- Joins a switch handle's shaft to the pin that cocks the spring mechanism.
- Datum: the shaft's axis, and the 16 mm diameter shoulder that this part sits on.
- Above the shoulder the shaft is an 11 mm square, 2.3 long, with an M6 thread in its end.
- The pin's axis lies 17 from the shaft's, 25° anticlockwise from the normal to a flat of the square, seen from the threaded end. Its 5 mm spigot enters from the shoulder side.
- Worst load: a 130 N haul on the 124 mm handle arm, or 16.1 N m. The pin then takes 950 N sideways, centred 4.25 below the shoulder.
- It turns 90°. At its level a crank pin comes within 14 of the axis, and a rod's eye within 26.
- Dry indoor use, 5,000 operations.
- 2,000 a year.

The 950 N acts well below this part, so it twists the arm as well as pushing it sideways. That decides the steel.

It is a flat lever, laser-cut from 2.5 mm S355 and zinc plated. The load lies 5.5 from the plate's mid-thickness. Just inside the pin hole the arm is 16.5 wide, so for a thin strip the twist's shear would be 3 x 950 x 5.5 / (16.5 x 2.5²) = 152 MPa. This section is only 6.6 times as wide as it is thick, which adds 11% and makes it 168 MPa. The sideways push adds 1.5 x 950 / (16.5 x 2.5) = 35 MPa at the middle of one face, 203 MPa in all. S355 yields in shear at about 205 MPa, so it only just holds; S235, at about 136, would stay twisted.

The plate is 0.2 thicker than the square is long, so a washer under the M6 screw clamps the plate and not the shaft's end. The square hole is 11.1.

The hub end has a radius of 12.5. That leaves 4.6 of steel outside the square's corners and 1.5 of air to the crank pin. The pin end has a radius of 7 about a 5.1 hole. It reaches 24 from the axis, 2 short of the rod's eye.

CAD program (OpenSCAD, mm):

```openscad
// Driver.

$fn = 96;

PLATE = 2.5;
SPIGOT_D = 5;
SPIGOT_HOLE = SPIGOT_D + 0.1;
HUB_SQUARE = 11;
DRIVE_R = 17;
DRIVE_A = 205;
DRIVER_ENDS = [12.5, 7];

function polar(r, angle) = [r * cos(angle), r * sin(angle)];

DRIVE = polar(DRIVE_R, DRIVE_A);

hub = DRIVER_ENDS[0];
eye = DRIVER_ENDS[1];

module driver() {
    linear_extrude(PLATE)
        difference() {
            hull() {
                circle(hub);
                translate(DRIVE) circle(eye);
            }
            translate(DRIVE) circle(SPIGOT_HOLE / 2);
            square(HUB_SQUARE + 0.1, center = true);
        }
}

driver();
```
